- Standing part between the gears and the motor of a conveyor drum motor. 3,000 a year.
- Datum: the drum's axis and the gear housing's joint face, z = 0.
- Gear housing: three M4 screws on a 66 mm circle at 60, 180 and 300°; two 3 mm dowels on 64 mm at 90 and 270°. A window 29 mm wide at -22° breaks its rim.
- Stator: 70 mm outside, face at z = 26, held by M4 tie screws on the same three lines.
- Rotor bearing 10 x 22 x 6: z = 9.5 to 15.5, with 52 N thrust either way. The shaft passes through to the gears.
- Needle bearings 6 x 10 x 8: at (15.20, 8.34) and (20.86, -8.43), from z = 0.25.
- Winding head: 64 mm outside, 34.2 inside, reaching z = 9; round dents on the three screw lines, 8.8 mm in diameter at the stator and 10 at z = 9; lugs at 132 and 228° reach 7.7.
- Rotor: ends at z = 20.
- Turning shell: 76 mm bore.
- Bending: 45 Nm.
- Oil stands at the axis and must reach the motor at any roll angle.

The winding head needs most of the 26 mm between the joint faces, so this part is a cup. Die casting it in A380 saves milling that depth from solid. Draft is 1° outside and 2° inside; seats and joint faces are machined.

The rotor bearing sits in a boss that rises inside the winding head to z = 18.5, 1.5 mm short of the rotor. A shoulder and a circlip groove take thrust both ways. The needle bearings' bosses end at z = 8.5, which leaves 0.5 mm under the winding.

The outside is 74 mm, 1 mm clear of the shell. A register 2.5 mm deep centres the stator. Gear and tie screws share three holes, threaded 13.5 mm from one side and 12.5 from the other. At about 4 kN each, they would keep a full 70/66 mm ring closed up to 12,000 N x 16.5 mm = 198 Nm. The gear housing's window breaks the ring on that side and cuts the lever there to about 10 mm: 12,000 N x 10 mm = 120 Nm, still well above 45.

Three 8 mm oil holes stand 120° apart, so one is always below the axis.

CAD program (CadQuery, mm):

```python
"""Motor flange."""

import math
import cadquery as cq

EDGE = 0.3
BEARING_FIT = 0.01
PRESS = 0.02
ROTOR_BEARING_D, ROTOR_BEARING_W = 22, 6
LAY_NEEDLE_D = 10
BORE_CLIP_GROOVE = 23
CLIP_SLOT = 1.1
FIXED_BORE = ROTOR_BEARING_D - BEARING_FIT
LAY_BORE = LAY_NEEDLE_D - PRESS
# Gears: module, teeth, helix
ROTOR_PINION, MIDDLE_WHEEL = (0.5, 14, 15), (0.5, 53, -15)
MIDDLE_PINION, OUTPUT_WHEEL = (0.6, 13, 0), (0.6, 46, 0)
OUTPUT_PINION, RING_GEAR = (1, 15, 0), (1, 60, 0)
OUTPUT_ANGLE = -22
CASE_D = 74
CASE_BORE = 66
BOSS_D = 8
RIB_W = 4
DRAFT, CORE_DRAFT, BOSS_DRAFT, STOCK, ROOT_R = 1, 2, 3, 0.5, 0.6
SCREW_CIRCLE, SCREW_HOLE, SCREW_ANGLES, OIL_ANGLES = 66, 4.5, (60, 180, 300), (0, 120, 240)  # M4
GEAR_TAP = 13.5
TIE_TAP = 12.5
DOWEL_CIRCLE = 64
DOWEL_ANGLES = (90, 270)
DOWEL_D = 3
DOWEL_DEPTH = 5.2
LAY_BOSS_D = 18
MOTOR_FLANGE_L, MOTOR_FLOOR, MOTOR_PAD, ROTOR_SEAT, ROTOR_BOSS, ROTOR_HOLE, ROTOR_BOSS_D = 26, 4, 8.5, 9.5, 18.5, 18, 27
LIP = 2.5
OIL_HOLE = 8
OIL_AT = 11
STATOR_D = 70


def pitch_r(gear):
    module, teeth, helix = gear
    return module * teeth / math.cos(math.radians(helix)) / 2


def polar(r, angle):
    return r * math.cos(math.radians(angle)), r * math.sin(math.radians(angle))


def on_circle(d, angles):
    return [polar(d / 2, angle) for angle in angles]


FIRST, SECOND = pitch_r(ROTOR_PINION) + pitch_r(MIDDLE_WHEEL), pitch_r(MIDDLE_PINION) + pitch_r(OUTPUT_WHEEL)
THIRD = pitch_r(RING_GEAR) - pitch_r(OUTPUT_PINION)
MIDDLE_ANGLE = OUTPUT_ANGLE + math.degrees(math.acos((FIRST**2 + THIRD**2 - SECOND**2) / (2 * FIRST * THIRD)))
MIDDLE, OUTPUT = polar(FIRST, MIDDLE_ANGLE), polar(THIRD, OUTPUT_ANGLE)
SCREWS, DOWELS = on_circle(SCREW_CIRCLE, SCREW_ANGLES), on_circle(DOWEL_CIRCLE, DOWEL_ANGLES)
ROTOR_SEAT_END = ROTOR_SEAT + ROTOR_BEARING_W


def bore(d, start, end, at=((0, 0),)):
    """Flat-bottomed holes along z."""
    return cq.Workplane("XY", origin=(0, 0, start)).pushPoints(list(at)).circle(d / 2).extrude(end - start)


def seat(d, mouth, floor, at=((0, 0),)):
    """Bored seats with a lead-in."""
    seats = bore(d, mouth, floor, at)
    for centre in at:
        seats = seats.union(drafted(d + 2 * EDGE, mouth, math.copysign(2 * EDGE, floor - mouth), 45, centre))
    return seats


def drafted(d, z, h, angle, at=(0, 0)):
    """A round boss of diameter d at z, which narrows over h; h is negative downward."""
    top_r = d / 2 - abs(h) * math.tan(math.radians(angle))
    return cq.Solid.makeCone(d / 2, top_r, abs(h), cq.Vector(*at, z), cq.Vector(0, 0, math.copysign(1, h)))


def make_room(rim, floor, bosses):
    """The cored inside of a cup, with bosses along its side."""
    # The circle starts inside the boss at 180 degrees, so only true corners are left to round
    outline = (
        cq.Sketch()
        .push([cq.Location((0, 0, 0), (0, 0, 1), 180)])
        .circle(CASE_BORE / 2)
        .push(bosses)
        .circle(BOSS_D / 2, mode="s")
        .reset()
        .vertices()
        .fillet(2.5)
        .reset()
    )
    return (
        cq.Workplane("XY", origin=(0, 0, rim))
        .placeSketch(outline)
        .extrude(floor - rim, taper=CORE_DRAFT)
        .faces("<Z")
        .edges()
        .fillet(1)
    )


def make_ribs(z, h, ribs):
    """Rotor and layshaft bosses and radial ribs (angle, reach, width) that run into each other, on the wall at z."""
    # The layshaft circle starts inside the wide rib, so only true corners are left to round
    outline = (
        cq.Sketch()
        .circle((ROTOR_BOSS_D + 4) / 2)
        .push([cq.Location((*MIDDLE, 0), (0, 0, 1), -90)])
        .circle(LAY_BOSS_D / 2)
    )
    for angle, reach, w in ribs:
        outline = outline.push([polar(reach / 2, angle)]).rect(reach, w, angle=angle)
    outline = outline.reset().clean().vertices().fillet(1.2).reset()
    return cq.Workplane("XY", origin=(0, 0, z)).placeSketch(outline).extrude(h, taper=BOSS_DRAFT)


def make_motor_flange_casting():
    rim = MOTOR_FLANGE_L + LIP + STOCK
    ribs = [(OUTPUT_ANGLE, CASE_BORE / 2 + 1, LAY_BOSS_D - 2), (SCREW_ANGLES[1], SCREW_CIRCLE / 2, RIB_W)]
    casting = (
        cq.Workplane(obj=drafted(CASE_D, rim, -rim - STOCK, DRAFT))
        .cut(make_room(rim, MOTOR_FLOOR, SCREWS))
        .union(make_ribs(MOTOR_FLOOR, MOTOR_PAD - MOTOR_FLOOR, ribs))
    )
    for dowel in DOWELS:
        casting = casting.union(drafted(BOSS_D, MOTOR_FLOOR, MOTOR_PAD - 1 - MOTOR_FLOOR, BOSS_DRAFT, dowel))
    boss_d = ROTOR_BOSS_D + 1.5
    casting = casting.union(drafted(boss_d, MOTOR_PAD, ROTOR_BOSS + STOCK - MOTOR_PAD, BOSS_DRAFT))
    # The edge where the rotor boss stands on its pad
    return (
        casting.edges("%CIRCLE")
        .filter(lambda e: abs(e.radius() - boss_d / 2) < 1e-3 and abs(e.Center().z - MOTOR_PAD) < 1e-3)
        .fillet(ROOT_R)
    )


flange = (
    make_motor_flange_casting()
    .intersect(cq.Workplane("XY").circle(CASE_D).extrude(MOTOR_FLANGE_L + LIP))
    .cut(seat(STATOR_D, MOTOR_FLANGE_L + LIP, MOTOR_FLANGE_L))
    .cut(bore(ROTOR_BOSS_D + 2, ROTOR_BOSS, MOTOR_FLANGE_L))
    .cut(seat(FIXED_BORE, ROTOR_BOSS, ROTOR_SEAT))
    .cut(bore(BORE_CLIP_GROOVE, ROTOR_SEAT_END, ROTOR_SEAT_END + CLIP_SLOT))
    .cut(bore(ROTOR_HOLE, 0, ROTOR_SEAT))
    .cut(seat(LAY_BORE, 0, ROTOR_SEAT, [MIDDLE, OUTPUT]))
    .cut(bore(DOWEL_D, 0, DOWEL_DEPTH, DOWELS))
    .cut(bore(SCREW_HOLE, MOTOR_FLANGE_L, MOTOR_FLANGE_L + LIP, SCREWS))
    .cut(bore(3.3, 0, MOTOR_FLANGE_L, SCREWS))
    .cut(bore(4, 0, GEAR_TAP, SCREWS))
    .cut(bore(4, MOTOR_FLANGE_L - TIE_TAP, MOTOR_FLANGE_L, SCREWS))
)

oil_start = CASE_BORE / 2 - 2
oil_hole = (
    cq.Workplane("YZ", origin=(oil_start, 0, MOTOR_FLANGE_L - OIL_AT))
    .circle(OIL_HOLE / 2)
    .extrude(CASE_D - oil_start)
)
for angle in OIL_ANGLES:
    flange = flange.cut(oil_hole.rotate((0, 0, 0), (0, 0, 1), angle))

result = flange
```
